Needed: 100 a year of a bearing for the shoulder of a small robot arm. The arm's shaft passes through two parallel sheet walls, with one bearing in each. Datum: the wall's outer face, on the shaft's axis.

- Shaft: steel, zinc-plated, 5.95 mm.
- Wall: steel, 1.2 mm thick, with an 11 mm reamed hole.
- Outside, an arm plate turns with the shaft, its inner face 4.1 mm from the wall. The bearing also keeps this plate off the wall, with about 0.5 mm of play.
- Screw heads on that plate circle the shaft; nothing fixed may stand beyond 7.2 mm radius there.
- Inside, a gear's hub comes within 13 mm of the datum.
- Radial load up to 180 N when the motor stalls against a stop.
- Movement: 91 degrees, 10 degrees a second, by hand control.
- Indoors, with little maintenance.

The shaft moves slowly and seldom, so a plain plastic bush does what a ball bearing would, for less. I turn it from acetal rod, which at this pace runs well enough on zinc-plated steel.

A 1.2 mm wall is too short to guide a shaft, so the bush spreads the bearing length to both sides of it: 3.6 mm outside and 4.2 mm through the wall and beyond. Less its lead-ins, 7 mm carries the shaft, and 180 N gives 180 / (5.95 × 7) = 4.3 MPa. Where the wall grips the bush, the pressure is 180 / (11 × 1.2) = 14 MPa, also low for acetal.

The outer part is a 13 mm flange. It fills the gap to the arm plate except for 0.5 mm, so the bush can't work its way out, and it clears the circling screw heads by 0.7 mm. The seat is 11.09 mm for a light press. The bore is reamed to 6.1 mm and closes slightly when pressed in.

The part in OpenSCAD (millimetres):

```openscad
// Shoulder bush.

$fn = 96;

SHEET = 1.2;  // all black sheet
RUNNING_BORE = 6.1;  // of the acetal bushes; a pressed one closes by half its press
LEAD_IN = 0.4;
END_PLAY = 0.5;
GRID = 12;
POST_AT = 2 * GRID;
POST_W = 12;
BASE_IN = POST_AT + POST_W / 2;
BASE_OUT = BASE_IN + SHEET;
BUSH_D = 11;
BUSH_PRESS = 0.09;
BUSH_L = 4.2;
BUSH_FLANGE_D = 13;
ARM_IN = 35.3;
BUSH_FLANGE_T = ARM_IN - BASE_OUT - END_PLAY;

module bush() {
    bore_r = RUNNING_BORE / 2;
    body_r = (BUSH_D + BUSH_PRESS) / 2;
    flange_r = BUSH_FLANGE_D / 2;

    rotate_extrude()
        polygon([
            [bore_r + LEAD_IN, -BUSH_FLANGE_T],
            [flange_r - LEAD_IN, -BUSH_FLANGE_T],
            [flange_r, -BUSH_FLANGE_T + LEAD_IN],
            [flange_r, 0],
            [body_r, 0],
            [body_r, BUSH_L - LEAD_IN],
            [body_r - LEAD_IN, BUSH_L],
            [bore_r + LEAD_IN, BUSH_L],
            [bore_r, BUSH_L - LEAD_IN],
            [bore_r, -BUSH_FLANGE_T + LEAD_IN]
        ]);
}

bush();
```
